A pair of lugs carries the steering arm of a truck on its turret; 240 a year. Datum: the arm's pivot, y rearward, z up. The 16 mm pivot pin runs in a bush of 18 mm outside diameter. The turret's disc has its top at z -63, and M6 screws come up through it at y 51 and 69. Two gas springs push on an 8 mm pin at (-17.2, -12.0), 900 N per lug. The arm swings 70° and carries a 10 mm stop pin, 23 mm from the pivot. This pin stands 4.2° below the rearward line when the arm is upright, and rises from there. Someone leaning on the handle puts 5 kN on each lug through it. A sensor's M4 screw sits at (13.5, -16). The arm's hollow foot surrounds the lugs, its front wall 35 mm from the pivot.

Everything that the arm needs sits within one small plate: pivot, spring pin, both stops and the sensor's thread. I cut it from 12 mm S355 by laser, with 1 mm left on under the foot, and ream the bush's seat and the spring pin's hole. The foot is then milled to size, square to the plate's faces: a cut edge only 0.1 mm out of square over the 12 mm would lean the pivot, 63 mm higher, 0.5 mm to the side, and the pin could bind in its bushes.

The stop is a curved slot, 10.4 mm wide, on the 23 mm radius. Its two ends limit the swing, so no separate buffers are needed. At 5 kN the pin bears on 10 x 12 mm, 42 MPa. Almost 9 mm of steel stays between the slot and the bush.

The foot stands behind the pivot, from y 34 to 79, and is tapped 18 mm deep from below for the two M6 screws; in 12 mm of thickness that leaves 3 mm on each side of the thread. The front is rounded and stays 1.9 mm clear of the arm's wall as it swings. Both lugs are the same part, so the sensor's thread is in each, though only one uses it.

The part in build123d (millimetres):

```python
"""Tiller lug. The origin is the pivot."""

import math
from build123d import *

HUMP_Z = 324
TURRET_Y = 95
TURRET_DISC_T = 10
TURRET_Z = HUMP_Z + 3
PIVOT_Y, PIVOT_Z, PIVOT_D, TILLER_LEAN, TILLER_PITCH = 66, 400, 16, 4.2, 70
LUG_X, LUG_T, PITCH_STOP_R, STOP_D = 29, 12, 23, 10
SPRING_CRANK = 21
SPRING_ANGLE = 125
SPRING_PIN = 8
PITCH_SENSOR_EAR = (13.5, -16)
TOP = Plane.XY
SIDE = Plane.YZ
CUT = Mode.SUBTRACT


def outline(*corners):
    """A closed outline through corners (u, v), or (u, v, radius) where it is rounded."""
    points, turns = [Vector(c[:2]) for c in corners], []
    for k, (point, corner) in enumerate(zip(points, corners)):
        back, on = (points[k - 1] - point).normalized(), (points[(k + 1) % len(points)] - point).normalized()
        r, half = corner[2] if len(corner) > 2 else 0, math.radians(back.get_angle(on)) / 2
        turns.append((point + back * r / math.tan(half), point + (back + on).normalized() * (r / math.sin(half) - r), point + on * r / math.tan(half)) if r else (point,))
    with BuildSketch() as sketch:
        with BuildLine():
            for k, turn in enumerate(turns):
                if (turn[0] - turns[k - 1][-1]).length > 1e-6:
                    Line(turns[k - 1][-1], turn[0])
                if len(turn) > 1:
                    ThreePointArc(*turn)
        make_face()
    return sketch.sketch


def pad(plane, sketch, start, end, mode=Mode.ADD):
    """Extrudes a sketch from start to end along the plane's normal."""
    extrude(plane.offset(min(start, end)) * sketch, abs(end - start), dir=plane.z_dir, mode=mode)


def boss(plane, d, start, end, *spots, mode=Mode.ADD):
    """Round bosses from start to end along the plane's normal, at the spots or at its origin."""
    with Locations(*[plane.location * Pos(u, v, (start + end) / 2) for u, v in spots or [(0, 0)]]):
        Cylinder(d / 2, abs(end - start), mode=mode)


def drill(plane, d, *spots, span=(-2500, 2500)):
    """Holes along the plane's normal: right through, or over the span."""
    boss(plane, d, *span, *spots, mode=CUT)


def polar(r, angle):
    return r * math.cos(math.radians(angle)), r * math.sin(math.radians(angle))


def grid(us, vs):
    return [(u, v) for u in us for v in vs]


PRESS = 0.02  # a dowel's or a bearing's seat is reamed or bored this much under


def lug_screws():
    return grid((-LUG_X - LUG_T / 2, LUG_X + LUG_T / 2), (22, 40))


SPRING_FOOT = polar(SPRING_CRANK, 90 + SPRING_ANGLE)  # (y, z) from the pivot

foot, back = TURRET_Z + TURRET_DISC_T - PIVOT_Z, TURRET_Y - PIVOT_Y + 50
slack = math.degrees(0.2 / PITCH_STOP_R)
with BuildPart() as lug:
    pad(SIDE, outline((34, foot), (back, foot), (back - 10, 5, 30), (30, 37, 15), (-6, 37, 15), (-24, 16, 20), (-32, -14, 16), (-14, -31, 12), (34, -31, 6)), -LUG_T / 2, LUG_T / 2)
    drill(SIDE, PIVOT_D + 2)
    drill(SIDE, SPRING_PIN - PRESS, SPRING_FOOT)
    drill(SIDE, 4, PITCH_SENSOR_EAR)
    with BuildSketch(SIDE):  # the stop pin runs here
        SlotArc(Edge.make_circle(PITCH_STOP_R, start_angle=slack - TILLER_LEAN, end_angle=TILLER_PITCH - TILLER_LEAN - slack), STOP_D + 0.4)
    extrude(amount=LUG_T, both=True, mode=CUT)
    drill(TOP, 6, *[(0, TURRET_Y - PIVOT_Y + y) for x, y in lug_screws() if x > 0], span=(foot, foot + 18))

result = lug.part
```
